One axle carries a wheel and two crank gears on a toy robot. Measure from its middle. The wheel's hub covers ±7.8 mm. Beams centred at ±16 mm hold the axle in plain round holes of 4.85 mm, where it turns dry at 104 rpm. The gears, 7.8 mm thick, sit at ±24 mm, and legs swing past beyond ±28 mm.

Wheel and gears have cross holes 4.8 mm across, with flanks 1.85 mm apart and gripping pads 1.74 mm apart. They must slide on by hand and stay put. Torque enters at one gear and may leave at the other: 0.12 N m lasting, and 0.35 N m for a moment at a stall. Room air, no grease. Quantity: 20,000 a year.

Acetal slides well in the dry beam holes and hardly swells, so the fits last. The cross measures 4.7 mm over its arms, which leaves 0.15 mm of play in the round bearings. Each arm is 1.81 mm thick: 0.04 mm free between the flanks that carry torque, 0.07 mm tight at the pads that grip.

The length is 55.8 mm, flush with the outer faces of the gears, so the legs pass. Both ends taper over 0.5 mm to find the holes.

The holes fix the section, and torsion is its weak point. The two arms give a torsion constant of about 15 mm⁴. So 0.12 N m makes 120 × 1.81/15 = 14 MPa, and a stall 42 MPa, about acetal's yield in shear. That is tolerable only because it is brief.

It is injection moulded lying down, with two arms along the pull and the gate at one end, off the running surfaces.

CAD program (CadQuery, mm):

```python
"""Crank axle."""

import cadquery as cq

PITCH = 8
CROSS_ARM = 1.8
AXLE_SPAN, AXLE_ARM, AXLE_LEAD = 4.7, CROSS_ARM + 0.01, 0.5  # a hub slides on with 10 to 40 N

start = 0.1 - 3.5 * PITCH
end = 3.5 * PITCH - 0.1

r = AXLE_SPAN / 2
envelope = (
    cq.Workplane("XY")
    .polyline([
        (start, 0),
        (start, r - AXLE_LEAD),
        (start + AXLE_LEAD, r),
        (end - AXLE_LEAD, r),
        (end, r - AXLE_LEAD),
        (end, 0),
    ])
    .close()
    .revolve(360, (0, 0, 0), (1, 0, 0))
)

section = cq.Workplane("YZ", origin=(start, 0, 0))
shaft = (
    section.rect(PITCH, AXLE_ARM).extrude(end - start)
    .union(cq.Workplane("YZ", origin=(start, 0, 0)).rect(AXLE_ARM, PITCH).extrude(end - start))
    .intersect(envelope)
)

result = shaft
```
